Two alumina tiles, 54 x 37 x 0.63 mm, lie under gel in a power module, and each needs the same conductor to collect 300 A from a switch's bond wires. From the middle of a tile's long edge, y running inward, 16 wires of 0.5 mm land at y = 3.5 mm, between 10.5 and 17.5 mm to either side; the current leaves one tile by 6 x 4 mm solder joints at x = ±22.5, y = 3.5 mm, and the other by a 12 x 8 mm joint at x = 0, y = 7 mm, which a busbar may load with 100 N and 0.75 Nm about x. Insulation needs 1 mm to the tile's edges and to the chips' foil, which begins at y = 7 mm, or at 13 mm within 8 mm of the centre; the tile's cooled back carries 0.3 mm of copper, service is −40 to 125 °C, and 400,000 conductors are needed yearly.

The conductor is a foil of copper ETP bonded straight to the tile, which cools it. It is 0.3 mm thick like the copper on the back, so both faces pull alike as the bond cools.

The main band is 52 x 5 mm. That keeps 1 mm to the tile's edges and to the chips' foil, and leaves 0.5 mm on either side of the 4 mm joints. Each half carries 150 A, or 150 / (5 × 0.3) = 100 A/mm². Loose copper would overheat, but 2.4e-8 × (1e8)² × 0.0003 = 72 kW/m² costs only 72,000 × 0.00063 / 24 = 2 K across the alumina.

The band alone would hold only 3 mm of the large joint's 8 mm. A tongue 14 mm wide therefore runs 6 mm further in, and the whole joint sees 100 / 96 + 750 / 128 = 7 MPa. On the other tile the tongue is idle, but one shape needs only one die.

I blank the foil from strip, with 0.5 mm corners.

CAD program (build123d, mm):

```python
"""Emitter foil. The origin is the middle of the band's underside, 3.5 mm in from the tile's edge; y runs inward."""

from build123d import *

TILE_W = 54
FOIL_T = 0.3
FOIL_R = 0.5
GAP = 1
EMITTER_L = 5
LAND_W, LAND_L = 14, 6  # tongue for the 12 x 8 mm joint
FOIL_W = TILE_W - 2 * GAP


def foil_outline(length, side):
    """A band with the tongue standing out of its +y edge (side 1), or, for the chips' foil, with a notch round that tongue in its -y edge (side -1)."""
    x, y, land = FOIL_W / 2, side * length / 2, LAND_W / 2 + (GAP if side < 0 else 0)
    return [(-x, -y), (x, -y), (x, y), (land, y), (land, y + LAND_L), (-land, y + LAND_L), (-land, y), (-x, y)][::side]


outline = foil_outline(EMITTER_L, 1)

with BuildPart() as p:
    with BuildSketch() as band:
        Polygon(outline, align=None)
        fillet(band.vertices(), FOIL_R)
    extrude(amount=FOIL_T)

result = p.part
```
